Fitters walk along the middle of a robot's floor track. We need the tread for one section.

Take the section's middle, on the centre line, at the level of the supports as datum.

- Supports: three cross members 100 mm wide at -735, 0 and +735 mm, with upper corners rounded to 20 mm, so that only their middle 60 mm is flat, and the upper edges of end plates from 1,082.7 to 1,102.7 mm either way. The next tread starts at 1,102.7.
- Rail seats to left and right begin 185 mm from the centre line.
- Rubber buffers pass overhead with their underside 25 mm above the datum. On one side the drive pinion passes lower still: its screw heads are 16 mm above the datum, from 75 to 171 mm off the centre line.
- Either outer cross member may carry an end stop, set on top of the tread. Its six M12 screws are 20 mm before and behind the member's centre, at -25, 40 and 105 mm across.
- Load: 1.5 kN on one foot, anywhere. Oil is to be expected.

900 sections a year.

The longest free span is 675 mm between the flats of two cross members. With 1.5 kN in its middle the bending moment is 1,500 x 675 / 4 = 253 N m. A flat 4 mm plate, 334 mm wide, would see about 284 MPa there and yield.

I keep the 4 mm of S235 and fold both edges down to 40 mm between the members. That brings the stress to about 68 MPa. The folds are 615 mm long, so they clear each member by 10 mm. The two end bays span only 318 mm and stay flat, at about 134 MPa with the foot in mid-width; a heel right on their edge should be tried on the first tread.

The tread is 2,200 x 350 mm and leaves 10 mm to each rail seat. Six M6 screws hold it. Their heads end 10 mm above the datum, 6 mm below the pinion's screws and well below the buffers.

Both outer members get the six 13.5 mm end-stop holes, so any section can be the last and there is only one part to stock. Laser cutting and folding suit it, and powder coating protects it from oil and damp. Smooth powder coating alone is slippery under oil and not safe to walk on, so the top gets a gritted, oil-proof coat over it, of class R11 to DIN 51130 and up to 1 mm thick. It is left off in 14 mm circles under the six M6 heads and on the two patches of 74 x 184 mm where an end stop can stand. That is 2 mm more all round than head and stop, so neither sits on the grit. Its grip under oily soles is still to be tested. A heel fits on such a patch, so each one that gets no end stop must be covered with gritted, oil-proof tape, also R11 and no thicker than 1 mm, before anyone walks on the track. Coat and tape end about 5 mm above the datum, lower than the M6 heads.

The part in FreeCAD (millimetres):

```python
"""Walkway."""

import FreeCAD as App
import Part
from FreeCAD import Vector
import math

CLEARANCE = {3: 3.4, 4: 4.5, 5: 5.5, 6: 6.6, 8: 9, 10: 11, 12: 13.5, 16: 17.5, 20: 22}


def grid(xs, ys, zs):
    return [Vector(x, y, z) for x in xs for y in ys for z in zs]


def both(half, middle=0):
    return [middle - half, middle + half]


SLEEPER_PITCH = 735
TIE_X = [k * SLEEPER_PITCH for k in (-1, 0, 1)]
TIE = (100, 100, 10, 20)
STOP_Y = 40
WALKWAY, WALKWAY_FLANGE = (2200, 350, 4), (SLEEPER_PITCH - TIE[0] - 20, 40)  # its edges are folded down between the ties
END_STOP_BOLTS = grid(both(20), [-65, 0, 65], [-WALKWAY[2]])
WALKWAY_BOLTS = grid(TIE_X, both(WALKWAY[1] / 2 - 25), [0])


def clear(points, size, grip):
    """Clearance holes."""
    return [Part.makeCylinder(CLEARANCE[size] / 2, grip, p) for p in points]


def channel(width, height, t):
    """The section of a bent U, open downward, with an inside radius of one thickness."""
    half = width / 2
    middle = half - 2 * t  # the centre of the bends
    s = math.sqrt(0.5)

    def flat(z):
        return Part.LineSegment(Vector(0, -middle, z), Vector(0, middle, z)).toShape()

    def bend(side, r):
        return Part.Arc(
            Vector(0, side * middle, r - 2 * t),
            Vector(0, side * (middle + r * s), r * s - 2 * t),
            Vector(0, side * (middle + r), -2 * t),
        ).toShape()

    leg = [(half, -2 * t), (half, -height), (half - t, -height), (half - t, -2 * t)]
    right = Part.makePolygon([Vector(0, y, z) for y, z in leg])
    left = Part.makePolygon([Vector(0, -y, z) for y, z in leg[::-1]])
    return Part.Face(Part.Wire([
        flat(0), bend(1, 2 * t), *right.Edges, bend(1, t),
        flat(-t), bend(-1, t), *left.Edges, bend(-1, 2 * t),
    ]))


WALKWAY_STOP_HOLES = [p + Vector(x, STOP_Y, WALKWAY[2]) for x in both(SLEEPER_PITCH) for p in END_STOP_BOLTS]  # any section can be the last

(length, width, t), (span, height) = WALKWAY, WALKWAY_FLANGE
plate = Part.makeBox(length, width - 4 * t, t, Vector(-length / 2, -width / 2 + 2 * t, 0))  # its top gets a gritted R11 coat, but not under the M6 heads and end stops
plate = plate.makeFillet(4, [e for e in plate.Edges if e.BoundBox.ZLength > t / 2])
flanges = []
for x in both(SLEEPER_PITCH / 2):
    section = channel(width, height, t).translated(Vector(x - span / 2, 0, t))
    flanges.append(section.extrude(Vector(span, 0, 0)))
plate = plate.fuse(flanges).removeSplitter()
plate = plate.cut(clear(WALKWAY_BOLTS, 6, t) + clear(WALKWAY_STOP_HOLES, 12, 100))

result = plate
Part.show(result)
```
